Please design the rear wall of a barbecue's firebox. It stands on the rim and keeps flame and fat off the lid's back. Datum: the wall's front face, at the rim's top; x from the centre, y rearward, z up.

The rim is flat from y −9 to 4. At each end stands a cheek, 140 mm high, with its inner face at x ±309 above z 65 and further out below; wall and cheeks are welded to each other and to the rim. An M6 lid stop goes through each cheek and the wall at y −9, z 73, and pushes forwards with up to 370 N.

The shut lid's back hangs at y 5.8. Its lower edge is at z 150, and its flue slots start at z 183. The wall must overlap that edge by 25 mm or more without covering the slots. An accessory needs 4 mm holes at x ±291, y −6, z 174.

The wall runs at about 250 °C; 40,000 a year.

The wall is 1 mm DC01, punched and beaded on a turret press, folded, then enamelled with the firebox it is welded to.

Its ends fold forwards, 17 mm ahead of the front face, to lie flat on the cheeks' inner faces above z 65. That gives a weld land and a second thickness of sheet at each lid stop, with a 7 mm hole for the screw.

The top reaches z 183, where the flue slots start, and overlaps the lid's lower edge by 33 mm. At z 185 it would hide the lowest 2 mm of the slots. The last 10 mm lean forwards, which stiffens the free edge and keeps it away from the lid. At each end the top folds level instead, to carry the accessory's hole at z 174. There the overlap is only 24 mm, and it is 22 mm at the three 8 mm gaps between the folds, where the sheet ends at z 172; both miss the 25 mm needed. The accessory fixes the height of the level folds, so the lid's designer is asked to extend the lid's back 4 mm down, to z 146, before the two are made, and to leave the flue slots where they are. That makes the overlap 28 mm at the level folds, 26 mm at the gaps and 37 mm at the leaning lips.

A flat sheet over 600 mm wide would buckle when heated and enamelled, so two beads 546 mm long and 2 mm high run across it, at z 33 and 158.

CAD program (CadQuery, mm):

```python
"""Firebox wall."""

import math

import cadquery as cq

FIRE_T = 1
BEND_R = 1
CLEAR_6 = 7
TOP = 924
RIM = TOP + FIRE_T
WALL_Y, WALL_H, BEAD, BEAD_ZS, BEAD_H = 250, 173, (546, 4, 1.9), (33, 158), 2
CHEEK_X = 309
CHEEK_H = 140
STOP_Y = 241
STOP_Z = 998


def lip(span, *points):
    """A bent strip along X. The points go up the outside and back down the inside, with the bend second on each."""
    middle = sum(span) / 2
    strip = cq.Workplane("YZ").workplane(offset=span[0]).polyline(points).close().extrude(span[1] - span[0])
    for (y, z), radius in ((points[1], BEND_R + FIRE_T), (points[4], BEND_R)):
        strip = strip.edges("|X").edges(cq.selectors.NearestToPointSelector((middle, y, z))).fillet(radius)
    return strip


def bead(y, z):
    """A rib with a flat top of the bead's size and walls at 45 degrees, its foot at that y."""
    foot = (
        cq.Sketch()
        .rect(BEAD[0] + 2 * BEAD_H, BEAD[1] + 2 * BEAD_H)
        .vertices()
        .fillet(BEAD[2] + BEAD_H)
    )
    return cq.Workplane("XZ", origin=(0, y, z)).placeSketch(foot).extrude(BEAD_H, taper=45)


# back and folded ends
inside = (
    cq.Workplane("XY", origin=(0, -17, 0))
    .box(2 * (CHEEK_X - FIRE_T), 17, CHEEK_H, centered=(True, False, False))
    .edges("|Z and >Y")
    .fillet(BEND_R)
)
wall = (
    cq.Workplane("XY", origin=(0, -17, 0))
    .box(2 * CHEEK_X, 17 + FIRE_T, CHEEK_H, centered=(True, False, False))
    .edges("|Z and >Y")
    .fillet(BEND_R + FIRE_T)
    .cut(inside)
)
wall = wall.union(
    cq.Workplane("XY").box(2 * (CHEEK_X - BEND_R - FIRE_T), FIRE_T, WALL_H - 1, centered=(True, False, False))
)

# leaning lips, which end where the lid's flue slots start
lean = math.atan2(7 + FIRE_T, 10)
for span in ((-270, -4), (4, 270)):
    wall = wall.union(
        lip(
            span,
            (FIRE_T, CHEEK_H),
            (FIRE_T, WALL_H),
            (-7, WALL_H + 10),
            (-7 - FIRE_T * math.cos(lean), WALL_H + 10 - FIRE_T * math.sin(lean)),
            (0, WALL_H - FIRE_T * math.tan(lean / 2)),
            (0, CHEEK_H),
        )
    )

# level lips at the ends
for span in ((BEND_R + FIRE_T - CHEEK_X, -278), (278, CHEEK_X - BEND_R - FIRE_T)):
    wall = wall.union(
        lip(
            span,
            (FIRE_T, CHEEK_H),
            (FIRE_T, WALL_H + 1),
            (-14, WALL_H + 1),
            (-14, WALL_H + 1 - FIRE_T),
            (0, WALL_H + 1 - FIRE_T),
            (0, CHEEK_H),
        )
    )
wall = wall.cut(
    cq.Workplane("XY", origin=(0, 0, WALL_H))
    .pushPoints([(-291, -6), (291, -6)])
    .circle(4 / 2)
    .extrude(2, both=True)
)

# beads
for z in BEAD_ZS:
    wall = wall.union(bead(0, z)).cut(bead(FIRE_T, z))

# holes for the lid stops, through both folded ends
wall = wall.cut(
    cq.Workplane("YZ")
    .center(STOP_Y - WALL_Y, STOP_Z - RIM)
    .circle(CLEAR_6 / 2)
    .extrude(CHEEK_X + 2, both=True)
)

result = wall
```
